Design the lower case of a desktop router, 200,000 a year. Datum: centre line x, rear face y = 0, desk z = 0; mm.
- Board: 1.6 thick, top z 14. Screws 2.9 at (±70, 34), (±56, 106); locating holes 3.1 at (±73, 96), the right one slotted. Ethernet takes 30 N.
- Rear sockets on the board, width x height: 9 x 11 at x −59.3; 15.6 x 11.6 at −41.4; 59 x 13.4 at 1.6; 26.6 x 11.6 at 45.65.
- Buttons: 7.8 at (−71.5, z 20); 3.5 at 66.1 and 73.2, z 21.7; reset at 73.2, z 16.3.
- USB mouth: x 93.5, y 54, z 17.9; bodies 25 x 10 stop at x 96.7.
- Antenna stubs: 10 diameter, x ±89.3, z 21.4; barbs at y 19, end y 21.6, detent nose to 22.6; lugs stop at ±90°. Each has a 15.4 flange outside the panel, a 10 x 1.5 friction ring in the panel and a 1.13 lead through its middle.
- Cover: seats at z 31.2; three front loops, pitch 32.4, outer faces y 147.6; a pin holds the board down at (1.8, 23.5).
- Two 3.5 wall screws; 64 x 38 label; 9 W, cooled by room air.

So many interfaces in one piece at this volume point to injection moulding. PC-ABS is tough enough for the spring leaves. The tub has 2.3 mm walls, thinned to 1.5 mm by the grooves outside and the label's recess, and a flat 2.2 mm rear panel, whose socket windows are 0.3 mm clear all round.

Screw posts 9.6 mm wide end at z 12.4, under the board. Their 6.4 mm wells leave a 2.2 mm seat for the screw heads. Two 3 mm pins locate the board.

Each antenna stub runs in the panel and in a bracket behind it. Ribs between them stop the lug, and a notched leaf behind the stub takes the detent nose.

The USB recess is 30 mm wide with its floor at x 95.7, 1 mm short of a seated body. Three catches overlap the cover's loops by 0.6 mm, with a slot under each so that a blade can free the loop.

The belly has 44 air slots (862 mm²), two double-ended keyholes, six stud feet and a recess for the label.

The part in CadQuery (millimetres):

```python
"""Base."""

from math import cos, radians, tan
import cadquery as cq

WIDTH = 217.7
DEPTH = 155.5
OVERHANG, COVER_CORNER = 1.5, 16  # of the cover, at the rear
NARROWING, FRONT_CORNER = 6, 50  # degrees a side toward the rounded front
FRONT = DEPTH - OVERHANG
BELLY_Z, BELLY_R, FLARE = 2.3, 22, 25
BELLY_REAR, BELLY_CORNER = -11.5, 30  # the tub's rim, before the panel slices it
PANEL_W, PANEL_CORNER, PANEL_WALL = 226, 20, 2.2
LIP_Z = 28.2
PARTING_Z = 29.4
SEAM_Z = 31.2
LIP_SLOPE = 34
BASE_WALL = 2.3
NECK = 3.7
DRAFT = 1
PLAY, SLACK = 0.2, 0.3  # in bearings, and where two pieces' tolerances add up
GROOVE_PITCH, GROOVES, GROOVE_W, GROOVE_DEPTH, GROOVE_TOP = 4.05, 54, 2, 0.8, 27
SLOT, SLOTS, SLOT_ROWS = (1.4, 14), 22, (38, 106)  # air inlets
LABEL = (64, 38, 0.1)
LABEL_Y = 72
LABEL_RIBS = 17
FOOT_D, FEET = 3.6, [(s * x, y) for s in (-1, 1) for x, y in ((63, 15), (70, 88), (63.5, 118))]
SCREWS = [(s * x, y) for s in (-1, 1) for x, y in ((70, 34), (56, 106))]
SCREW_Z = 10.2
SCREW_CLEAR = 3.2
POST_D = 9.6
WELL_D = 6.4
RIB = 1.3
LEDGES = (-51, -30, 1.5, 32, 60)  # ribs under the board's rear edge
STEADY_AT = (1.8, 23.5)
STEADY_D = 5
KEYHOLES, KEYHOLE_D, KEYHOLE_SLOT = [(s * 12.5 * GROOVE_PITCH, LABEL_Y) for s in (-1, 1)], 8.5, (22, 4)  # for two 3.5 wall screws
LATCHES, LATCH_PITCH, LATCH_Y, LATCH_Z = 3, 8 * GROOVE_PITCH, 147.6, 24  # along the front: the loops' outer face, the catches' underside
CATCH_W = 5
CATCH_H = 2.2
CATCH = 0.6
BOARD_Z, BOARD_T = 14, 1.6  # its top face
DOWEL_D, DOWEL_H, DOWEL_RIB = 3, 2.4, 8  # two pins of the base locate the board
DOWELS = [(-73, 96), (73, 96)]
POWER_X, DC_X, FIBRE_X, LAN_X, PHONE_X, WIFI_X, PAIR_X = -71.5, -59.3, -41.4, 1.6, (39, 52.3), 66.1, 73.2
USB_AT, USB_AXIS, USB_SHELL = (93.5, 54), 3.9, (13.1, 5.7)  # in the side
USB_RECESS, USB_TOP, USB_FLOOR, USB_WALL = 30, BOARD_Z + USB_AXIS + 6.5, 95.7, 1.8  # takes the body of a stick or modem, which seats 3.2 from the socket's mouth
DC, FIBRE, LAN, PHONE = (9, 14.5, 11), (15.6, 21, 11.6), (59, 21, 13.4), (13.3, 19, 11.6)  # width, depth and height
POWER_AXIS = 6
BUTTON_AXIS = 7.7
RESET_AXIS = 2.3
CAP_D = 7.8
BUTTON_D = 3.5
RESET_HOLE = 2.2
ANTENNA_X = 89.3
ANTENNA_Z = 21.4
CORE_DRAFT = 0.55
COLLAR_D = 17.8
COLLAR_GROOVE = (0.6, 0.4)
STUB_D = 10
BARB_L = 2.6
KEY_W = 3
KEY_R = 7.1
BRACKET_Y, BRACKET_T, BRACKET_H, BEARING, SHELF = 19, 2.2, 9, (17, 3.3), 1.5  # the inner bearing's far face; the panel's pad
STUB_END = BRACKET_Y + BARB_L
LEAF, LEAF_TOP, LEAF_HOLE = (10, 1.9), 27.5, 3.2  # a leaf of the base stands behind the stub, and the lead passes through it
DETENT = 0.8
RING_CORD, RING_SQUEEZE, RING_SEAT = 1.5, 0.3, 1.5


def facing(y):
    """A workplane parallel to the rear panel; a negative extrusion runs into the case."""
    return cq.Workplane("XZ", origin=(0, y, 0))


def rounded(wide, high, corner, at):
    """A rectangle with rounded corners, centred at a point."""
    return cq.Sketch().push([at]).rect(wide, high).reset().vertices().fillet(corner)


def drafted(points, wide, deep, top, bottom, draft):
    """Upright blocks that have this size at the top and widen toward the bottom."""
    spread = 2 * (top - bottom) * tan(radians(draft))
    return (
        cq.Workplane("XY", origin=(0, 0, bottom))
        .pushPoints(points)
        .rect(wide + spread, deep + spread)
        .extrude(top - bottom, taper=draft)
    )


def plan(inset=0, rear=-OVERHANG, corner=COVER_CORNER):
    """The case seen from above."""
    slope, slant = tan(radians(NARROWING)), cos(radians(NARROWING))
    at_panel = WIDTH / 2 - corner + (corner - inset) / slant + (corner + rear) * slope
    side = [(at_panel - y * slope, y) for y in (rear + inset, FRONT - inset)]
    return (
        cq.Sketch()
        .polygon([*side, *[(-x, y) for x, y in side[::-1]], side[0]])
        .vertices("<Y")
        .fillet(corner - inset)
        .reset()
        .vertices(">Y")
        .fillet(FRONT_CORNER - inset)
        .reset()
    )


def rim(inset=0):
    return plan(inset, BELLY_REAR, BELLY_CORNER)


def rim_block(inset, start, end, taper=0):
    """The rim's outline carried from one height to another, narrowing on the way."""
    narrowed = inset + abs(end - start) * tan(radians(taper))
    return (
        cq.Workplane("XY", origin=(0, 0, start))
        .placeSketch(rim(inset), rim(narrowed).moved(cq.Location(cq.Vector(0, 0, end - start))))
        .loft()
    )


def belly(inset=0, top=PARTING_Z):
    """The flared tub, so far under its outer face."""
    lip = inset / cos(radians(FLARE))
    return (
        rim_block(lip, LIP_Z, BELLY_Z + inset, FLARE)
        .faces("<Z")
        .edges()
        .fillet(BELLY_R - inset)
        .union(rim_block(lip, LIP_Z, top))
    )


def panel(inset=0, taper=0):
    """All that lies in front of the rear panel, whose ends curve forward."""
    height = SEAM_Z + 2
    top, bottom = [
        rounded(PANEL_W - 2 * i, 2 * (DEPTH - i), PANEL_CORNER - i, (0, DEPTH))
        for i in (inset, inset + height * tan(radians(taper)))
    ]
    return (
        cq.Workplane("XY", origin=(0, 0, SEAM_Z + 1))
        .placeSketch(top, bottom.moved(cq.Location(cq.Vector(0, 0, -height))))
        .loft()
    )


def panel_holes():
    """Windows for sockets and buttons, and the swivels' bearings with their ring seats, keyways and detent notches."""
    vee = (
        cq.Workplane("XY", origin=(0, STUB_END + PLAY + DETENT + 0.05, 0))
        .placeSketch(notch(DETENT + PLAY))
        .extrude(STUB_D / 2 + PLAY)
    )
    notches = vee  # upright and at both stops
    for turn in (-90, 90):
        notches = notches.union(vee.rotate((0, 0, 0), (0, 1, 0), turn))
    notches = notches.intersect(facing(0).circle(STUB_D / 2 + PLAY).extrude(DEPTH, both=True))

    windows = facing(-1)
    for x, wide, high in ((DC_X, DC[0], DC[2]), (FIBRE_X, FIBRE[0], FIBRE[2]), (LAN_X, LAN[0], LAN[2]), (sum(PHONE_X) / 2, 2 * PHONE[0], PHONE[2])):
        windows = windows.moveTo(x, BOARD_Z + high / 2).rect(wide + 2 * SLACK, high + 2 * SLACK)
    for x, axis, d in ((POWER_X, POWER_AXIS, CAP_D + 0.6), (WIFI_X, BUTTON_AXIS, BUTTON_D + 0.7), (PAIR_X, BUTTON_AXIS, BUTTON_D + 0.7), (PAIR_X, RESET_AXIS, RESET_HOLE)):
        windows = windows.moveTo(x, BOARD_Z + axis).circle(d / 2)
    for s in (-1, 1):  # the lug passes only with the antenna laid across the ports
        windows = windows.moveTo(s * (ANTENNA_X - KEY_R / 2 - PLAY), ANTENNA_Z + PLAY).rect(KEY_R, KEY_W + 2 * PLAY)

    swivels = [(s * ANTENNA_X, ANTENNA_Z) for s in (-1, 1)]
    holes = (
        windows.extrude(-BEARING[1] - 1.5)
        .union(facing(0).pushPoints(swivels).circle(STUB_D / 2 + PLAY).extrude(-STUB_END - PLAY))
        .union(facing(0).pushPoints(swivels).circle(LEAF_HOLE / 2).extrude(-STUB_END - LEAF[1] - 0.5))
        .union(facing(0).pushPoints(swivels).circle(STUB_D / 2 + RING_CORD - RING_SQUEEZE).extrude(RING_SEAT, both=True))
    )
    for x, z in swivels:
        holes = holes.union(notches.translate((x, 0, z)))
        holes = holes.union(  # a groove round each flange
            facing(COLLAR_GROOVE[1])
            .moveTo(x, z)
            .circle(COLLAR_D / 2)
            .circle(COLLAR_D / 2 - COLLAR_GROOVE[0])
            .extrude(1)
        )
    return holes


def usb_window():
    """A flat recess that runs out below, and in its floor a window that guides the plug's shell."""
    reach, high = 60, USB_TOP - BELLY_Z
    spread = reach * tan(radians(DRAFT))
    centre = (USB_AT[1], USB_TOP - high / 2)
    side = cq.Workplane("YZ", origin=(USB_FLOOR, 0, 0))
    recess = side.placeSketch(
        rounded(USB_RECESS, high, 1.5, centre),
        rounded(USB_RECESS + 2 * spread, high + 2 * spread, 1.5 + spread, centre).moved(cq.Location(cq.Vector(0, 0, reach))),
    ).loft()
    shell = cq.Workplane("YZ", origin=(USB_FLOOR, 0, 0)).placeSketch(
        rounded(USB_SHELL[0] + 2 * SLACK, USB_SHELL[1] + 2 * SLACK, 0.6, (USB_AT[1], BOARD_Z + USB_AXIS))
    ).extrude(-USB_WALL - 1)
    return recess.union(shell)


def latch_slots():
    """Open under each catch, so that a blade can free its loop."""
    points = [(i * LATCH_PITCH, LATCH_Y - CATCH - 0.1 + 2.8 / 2) for i in (-1, 0, 1)]
    return drafted(points, CATCH_W + 0.2, 2.8, LATCH_Z, 0, DRAFT)


def notch(depth):
    """The detent's V, with flanks at 45 degrees; its tip lies at the origin and it opens toward -y."""
    return cq.Sketch().polygon([(0.15, 0), (-0.15, 0), (-0.15 - depth, -depth), (0.15 + depth, -depth), (0.15, 0)])


def base_fittings():
    # posts and ledges
    top, bottom = BOARD_Z - BOARD_T, BELLY_Z - BOARD_T
    fittings = (
        cq.Workplane("XY", origin=(0, 0, bottom))
        .pushPoints(SCREWS)
        .circle(POST_D / 2 + (top - bottom) * tan(radians(DRAFT)))
        .extrude(top - bottom, taper=DRAFT)
        .union(drafted([(x, 6) for x in LEDGES], RIB, 10, top, bottom, DRAFT))
        .union(drafted(DOWELS, DOWEL_RIB, RIB, top, bottom, DRAFT))
        .union(drafted([STEADY_AT], STEADY_D, RIB, top, bottom, DRAFT))
        .union(drafted([STEADY_AT], RIB, STEADY_D, top, bottom, DRAFT))
    )
    # the board's pins
    fittings = fittings.union(
        cq.Workplane("XY").pushPoints(DOWELS).eachpoint(cq.Solid.makeCone(DOWEL_D / 2 + 0.2, DOWEL_D / 2, top))
    ).union(
        cq.Workplane("XY", origin=(0, 0, top))
        .pushPoints(DOWELS)
        .circle(DOWEL_D / 2)
        .extrude(DOWEL_H)
        .edges(">Z")
        .chamfer(0.6)
    )
    # each swivel's bearings: a pad on the panel, and a bracket that runs out to the side
    pads = [(s * ANTENNA_X, BEARING[1] - 1) for s in (-1, 1)]
    brackets = [(s * (ANTENNA_X + BEARING[0] / 2), BRACKET_Y - BRACKET_T / 2 - 0.1) for s in (-1, 1)]
    fittings = fittings.union(drafted(pads, BEARING[0], 2, ANTENNA_Z + BRACKET_H, 0, CORE_DRAFT))
    fittings = fittings.union(drafted(brackets, 2 * BEARING[0], BRACKET_T, ANTENNA_Z + BRACKET_H, 0, CORE_DRAFT))
    # two ribs tie them together, and the lug lands on these
    ties = [(s * ANTENNA_X + t * (KEY_R - SHELF / 2), BRACKET_Y / 2) for s in (-1, 1) for t in (-1, 1)]
    fittings = fittings.union(drafted(ties, SHELF, BRACKET_Y - BRACKET_T - 1, ANTENNA_Z - KEY_W / 2, -KEY_W / 2, CORE_DRAFT))
    # the detents' leaves
    leaves = [(s * ANTENNA_X, STUB_END + LEAF[1] / 2) for s in (-1, 1)]
    fittings = fittings.union(drafted(leaves, *LEAF, LEAF_TOP, 0, CORE_DRAFT))
    # walls of the USB recess
    usb_top = USB_TOP + USB_WALL
    fittings = fittings.union(
        drafted([(USB_FLOOR - USB_WALL + 10, USB_AT[1])], 20, USB_RECESS + 2 * USB_WALL, usb_top, usb_top - SEAM_Z, CORE_DRAFT)
    )
    # for the cover's loops
    catches = (
        cq.Workplane("XY", origin=(0, LATCH_Y - CATCH, LATCH_Z))
        .rarray(LATCH_PITCH, 1, LATCHES, 1)
        .box(CATCH_W, 6, CATCH_H, centered=(True, False, False))
        .edges("|X and >Z and <Y")
        .chamfer(CATCH_H - 1)
    )
    return fittings.union(catches).intersect(belly(BASE_WALL - 0.5, SEAM_Z))


grooves = (
    cq.Workplane("XY")
    .rarray(GROOVE_PITCH, 1, GROOVES, 1)
    .box(GROOVE_W, 2 * DEPTH + 10, GROOVE_TOP, centered=(True, True, False))
    .union(
        cq.Workplane("XY", origin=(0, LABEL_Y, 0))
        .box(LABEL_RIBS * GROOVE_PITCH, LABEL[1] + 4, GROOVE_TOP, centered=(True, True, False))  # the label's recess
    )
    .cut(belly(GROOVE_DEPTH))
)
room = (
    rim_block(NECK, SEAM_Z, 0, DRAFT)
    .intersect(belly(BASE_WALL, SEAM_Z))
    .intersect(panel(PANEL_WALL, CORE_DRAFT))
)
foot = (
    cq.Workplane(obj=cq.Solid.makeCone(FOOT_D / 2 - 0.2, FOOT_D / 2 + 0.1, BELLY_Z + GROOVE_DEPTH + 0.2))
    .faces("<Z")
    .edges()
    .fillet(0.8)
)
base = (
    belly()
    .union(rim_block(0, PARTING_Z, SEAM_Z, 90 - LIP_SLOPE))
    .intersect(panel())
    .cut(room)
    .union(base_fittings())
    .cut(panel_holes())
    .cut(usb_window())
    .cut(latch_slots())
    .cut(grooves)
)
for x, y in FEET:
    base = base.union(foot.translate((x, y, 0)))
base = base.cut(
    cq.Workplane("XY").pushPoints(SCREWS).eachpoint(cq.Solid.makeCone(WELL_D / 2 + 0.2, WELL_D / 2, SCREW_Z))
).cut(cq.Workplane("XY").pushPoints(SCREWS).circle(SCREW_CLEAR / 2).extrude(BOARD_Z))
for y in SLOT_ROWS:
    base = base.cut(
        cq.Workplane("XY", origin=(0, y, 0))
        .rarray(GROOVE_PITCH, 1, SLOTS, 1)
        .box(*SLOT, BELLY_Z + BASE_WALL + 1, centered=(True, True, False))
    )
# it hangs with the ports up or down
base = base.cut(
    cq.Workplane("XY").pushPoints(KEYHOLES).circle(KEYHOLE_D / 2).extrude(BELLY_Z + BASE_WALL + 1)
).cut(cq.Workplane("XY").pushPoints(KEYHOLES).slot2D(*KEYHOLE_SLOT, 90).extrude(BELLY_Z + BASE_WALL + 1))

result = base
```
